This part closes the oil-filled gearcase behind a robot's elbow and carries three servo motors. 1,500 a year.

Positions are (across, up) in mm from the main shaft's axis, with across to the right as seen from the gearcase:
- Motors at (0, 72), (66, 0) and (−66, 0): 3.3 kg each, 80 mm square with corners rounded to 30 mm, 60 mm spigot 3 mm long, four M5 screws on a 75 mm circle. Their pinions, 14.8 mm across, pass through.
- Main shaft bearing at (0, 0): 35 mm outside, 10 mm wide.
- Layshaft bearing at (−45.4, 56.5): 26 mm outside, 8 mm wide; the shaft needs 0.5 mm of end float.
- Gearcase: flange sealant in the joint; M6 threads at (±42, −61), (62, 65), (0, 117), (−99, 39) and (±113, 0); 6 mm dowels at (0, −74) and (78, 51).
- Gear centres depend on these positions. No oil may leak at the motors.
- Keep it light, as it rides on the arm.

The plate has to hold five axes in place and seal oil, with little weight. I cast it in A356 in a permanent mould, with 2° of draft on the rim, and machine both faces and all the seats.

It is 14 mm thick. The main bearing's pocket and the relief behind it go 11 mm deep, which leaves a closed 3 mm floor and no leak path. The layshaft pocket is 8.5 mm deep: the 8 mm bearing plus its float.

Each motor gets a 60 mm seat 3.5 mm deep. A shallow 63.9 mm step round its mouth holds an O-ring under the motor's face. A 24 mm hole lets the pinion through with the motor, so a motor can be changed without lifting the plate. The M5 threads are blind, so oil cannot follow them. The O-ring seals only the motor's face: through the 24 mm holes oil reaches the motors' 16 mm shafts, and the motors have no seal of their own there. So behind each spigot a 28 mm seat, 7 mm deep, takes a 16 × 28 × 7 mm shaft seal in FKM, with its lip toward the gearcase. The shaft reaches 12 mm in from the motor's face and the seal ends at 10 mm, so the lip runs on the shaft. I ask the designer who specifies the motors to have the shafts plunge-ground there, to Ra 0.2 to 0.8 µm.

Each seal goes onto its motor's shaft on the bench, over a thin sleeve that guards the lip from the pinion's teeth and then comes off over them. With the seal already in the plate, that sleeve would be trapped in the gearcase. The spigot presses the seal into its chamfered seat as the motor goes in. Two M5 × 20 screws draw the motor to 2 mm from the plate, and M5 × 16 screws do the rest, as the blind threads are only 8 mm deep. Every motor change takes a new seal.

The seven M6 heads sink 6.5 mm, below the face, because several sit right at the motors' edges. Two reamed dowel holes fix the plate. The bearing seats open on the same face, so they are bored in one clamping with the dowel holes. The gearcase is bored the same way, and the seats line up once the plate is on.

The model, in FreeCAD:

```python
"""Motor plate.

x runs through the thickness, from the motors' face at -107 to the gearcase's at -93.
y is across and z is up; the main shaft's axis lies at y 0, z 135.
"""

import math
import FreeCAD as App
import Part
from FreeCAD import Vector


def polar(radius, angle, centre=(0, 0)):
    return centre[0] + radius * math.cos(math.radians(angle)), centre[1] + radius * math.sin(math.radians(angle))


def between(a, from_a, b, from_b):
    """The point at those distances from a and b, left of the way from a to b."""
    span = math.dist(a, b)
    turn = math.acos((from_a ** 2 + span ** 2 - from_b ** 2) / (2 * from_a * span))
    return polar(from_a, math.degrees(math.atan2(b[1] - a[1], b[0] - a[0]) + turn), a)


def bolt_circle(diameter, count, start=0):
    return [polar(diameter / 2, start + 360 * k / count) for k in range(count)]


def centres(a, b):
    """The distance between the axes of two gears (module, teeth)."""
    return a[0] * (a[1] + b[1]) / 2


ELBOW_OFFSET = 135
LEAD_IN = 0.5
END_FLOAT = 0.5  # of each shaft that is shut in between two castings
SQUEEZED = 0.8
ARM_PINION, SHAFT_WHEEL, LAY_WHEEL = (1, 12), (1, 120), (1, 84)
LAY_PINION, TUBE_WHEEL = (1.25, 14), (1.25, 102)
TUBE_AXIS = (0, ELBOW_OFFSET)
ARM_MOTORS = [(0, ELBOW_OFFSET + 72), (centres(ARM_PINION, SHAFT_WHEEL), ELBOW_OFFSET), (-centres(ARM_PINION, SHAFT_WHEEL), ELBOW_OFFSET)]
LAYSHAFT = between(TUBE_AXIS, centres(LAY_PINION, TUBE_WHEEL), ARM_MOTORS[0], centres(ARM_PINION, LAY_WHEEL))
GEARCASE = [(0, 133, 79), (*ARM_MOTORS[1], 54), (*ARM_MOTORS[0], 52), (*LAYSHAFT, 54), (*ARM_MOTORS[2], 54)]
GEARCASE_FACE = -93
MOTOR_FACE = -107
GEARCASE_SCREWS = [(42, 74), (-42, 74), (62, 200), (0, 252), (-99, 174), (113, 135), (-113, 135)]
GEARCASE_DOWELS = [(0, 61), (78, 186)]
ARM_MOTOR_SPIGOT = 60
SPIGOT_DEPTH = 3.5
MOTOR_SEAL = (16, 28, 7)  # the shaft seal behind each motor's spigot: bore, outside, width
ARM_MOTOR_SCREWS = bolt_circle(75, 4, 45)
SCREWS = {3: (0.5, 3.4, 5.5, 2.5, 6.5), 4: (0.7, 4.5, 7, 3, 8), 5: (0.8, 5.5, 8.5, 4, 10), 6: (1, 6.6, 10, 5, 11), 8: (1.25, 9, 13, 6, 15), 10: (1.5, 11, 16, 8, 17.5)}


def belt(circles, x, grow=0):
    """The outline drawn tight round circles (y, z, radius), given anticlockwise, at x."""
    spans = []
    for a, b in zip(circles, [*circles[1:], circles[0]]):
        out = math.degrees(math.atan2(b[1] - a[1], b[0] - a[0]) - math.acos((a[2] - b[2]) / math.dist(a[:2], b[:2])))
        spans.append((Vector(x, *polar(a[2] + grow, out, a)), Vector(x, *polar(b[2] + grow, out, b)), out, b))
    edges = []
    for (start, end, out, b), (onward, _, next_out, _) in zip(spans, [*spans[1:], spans[0]]):
        middle = Vector(x, *polar(b[2] + grow, out + (next_out - out) % 360 / 2, b))
        edges.append(Part.LineSegment(start, end).toShape())
        edges.append(Part.Arc(end, middle, onward).toShape())
    return Part.Wire(edges)


# Holes are (kind, side, at, points, steps): side is the way out of the mouth along x,
# and each step is a diameter and its depth under the mouth.

def cleared(face, points, screw, through, sunk):
    return ("drill", *face, points, [(SCREWS[screw][4], sunk), (SCREWS[screw][1], through)])


def tapped(face, points, size, depth):
    pitch = SCREWS[size][0]
    return ("tap", *face, points, [(size, depth), (round(size - pitch, 1), depth + 3 * pitch)])


def reamed(face, points, size, depth):
    return ("ream", *face, points, [(size, depth), (size - (0.2 if size < 13 else 0.5), depth + 1)])


def seat(face, point, *steps):
    return ("seat", *face, [point], steps)


def o_ring_step(inside, cord):
    return inside + 2.6 * cord, SQUEEZED * cord


def has_lead_in(kind, steps):
    """A seat that holds an O-ring, or that a chamfer mill cannot reach, begins with a shallow step instead."""
    return kind in ("seat", "ream") and steps[0][1] >= 2


def bore(shape, table):
    """Cuts a table of holes; seats and reamed holes get a lead-in."""
    for kind, side, at, points, steps in table:
        inward = Vector(-side, 0, 0)
        tools = []
        for y, z in points:
            top = 0
            if has_lead_in(kind, steps):
                radius = steps[0][0] / 2
                tools.append(Part.makeCone(radius + LEAD_IN, radius, LEAD_IN, Vector(at, y, z), inward))
                top = LEAD_IN
            for diameter, depth in steps:
                tools.append(Part.makeCylinder(diameter / 2, depth - top, Vector(at - side * top, y, z), inward))
                top = depth
        shape = shape.cut(tools)
    return shape


MOTOR_SIDE = (-1, MOTOR_FACE)
GEARCASE_SIDE = (1, GEARCASE_FACE)
MOTOR_PLATE_HOLES = [
    cleared(MOTOR_SIDE, GEARCASE_SCREWS, 6, 14, 6.5),
    tapped(MOTOR_SIDE, [(y + u, z + v) for y, z in ARM_MOTORS for u, v in ARM_MOTOR_SCREWS], 5, 8),
    *[seat(MOTOR_SIDE, at, o_ring_step(ARM_MOTOR_SPIGOT, 1.5), (ARM_MOTOR_SPIGOT, SPIGOT_DEPTH), (MOTOR_SEAL[1], SPIGOT_DEPTH + MOTOR_SEAL[2]), (24, 14)) for at in ARM_MOTORS],
    reamed(GEARCASE_SIDE, GEARCASE_DOWELS, 6, 8),
    seat(GEARCASE_SIDE, TUBE_AXIS, (35, 10), (30, 11)),
    seat(GEARCASE_SIDE, LAYSHAFT, (26, 8 + END_FLOAT), (22, 9.5))]


def motor_plate_casting():
    """The blank, with 2 degrees of draft towards the motors' face."""
    draft = (GEARCASE_FACE - MOTOR_FACE) * math.tan(math.radians(2))
    return Part.makeLoft([belt(GEARCASE, GEARCASE_FACE, 1), belt(GEARCASE, MOTOR_FACE, 1 - draft)], True, True)


plate = bore(motor_plate_casting(), MOTOR_PLATE_HOLES)
mouth = MOTOR_SEAL[1] / 2 + LEAD_IN
for y, z in ARM_MOTORS:  # a chamfer leads each shaft seal into its seat
    plate = plate.cut(Part.makeCone(mouth, 0, 2 * mouth, Vector(MOTOR_FACE + SPIGOT_DEPTH, y, z), Vector(1, 0, 0)))

result = plate
Part.show(result)
```
